Packs on a small quadcopter are swapped after every flight of a few minutes. Each pack lies against the frame plate under a stretched rubber band, and needs a seat that grips it and keeps it off the screw heads.

Datum: the craft's centre, y towards the tail, mm.
- Pack: 17 wide, from y = -10 to 50, 41 g, with a soft wrapping.
- Button heads 3.8 across and 1.1 high stand on the plate at (0, 18.0) and (±8.8, 46.2).
- A finger window in the plate ends in a rounded corner at y = 14.3; it should stay practically open with the pack off.
- The plate's full width ends at y = 49.
- The pad stays on the craft when the pack comes off.
- 300 pieces a year, at low cost.

Rubber gives the grip and protects the pack's wrapping, and self-adhesive sheet stays on the plate without fasteners. I take it 3 mm thick: over 1.1 mm screw heads that leaves 1.9 mm for the band to squeeze before the pack could feel one.

The pad is 16 mm wide, just inside the pack's 17 mm, and runs from y = 13.5 to 49. It covers only the last 0.8 mm of the finger window's rounded corner. The pack's front end overhangs the window, and the pad still supports 35.5 mm of its 60 mm length.

A 4.8 mm hole clears the front screw head by 0.5 mm all round. The two tail heads lie at the pad's edges, so there I notch the corners, 1.6 mm in and 5.2 mm long. All of it is a flat outline that one cutting die can make.

The part in FreeCAD (millimetres):

```python
"""Battery pad."""

from math import sqrt
import FreeCAD as App
import Part
from FreeCAD import Vector

TAIL_POST = (8.8, 46.2)
MAIN_TAIL_EDGE = 49
BOARD_PATTERN = 25.5
BOARD_HOLE_R = BOARD_PATTERN / sqrt(2)
PAD_W, PAD_Y, PAD_T, HEAD_CLEAR = 16, (13.5, MAIN_TAIL_EDGE), 3, 4.8  # the pad leaves the centre window open
BOARD_SCREWS = [(BOARD_HOLE_R, 0), (0, BOARD_HOLE_R), (-BOARD_HOLE_R, 0), (0, -BOARD_HOLE_R)]


def pair(x, y):
    return [(x, y), (-x, y)]


def strip(x0, x1, y0, y1):
    """A box between two x and two y, as thick as the pad."""
    return Part.makeBox(x1 - x0, y1 - y0, PAD_T, Vector(x0, y0, 0))


pad = strip(-PAD_W / 2, PAD_W / 2, *PAD_Y)
for x, y in pair(*TAIL_POST):  # clear of the screw heads
    pad = pad.cut(strip(x - HEAD_CLEAR / 2, x + HEAD_CLEAR / 2, y - HEAD_CLEAR / 2, PAD_Y[1]))
pad = pad.makeFillet(0.6, [e for e in pad.Edges if e.BoundBox.ZLength > PAD_T / 2])
pad = pad.cut(Part.makeCylinder(HEAD_CLEAR / 2, PAD_T + 2, Vector(*BOARD_SCREWS[1], -1)))

result = pad
Part.show(result)
```
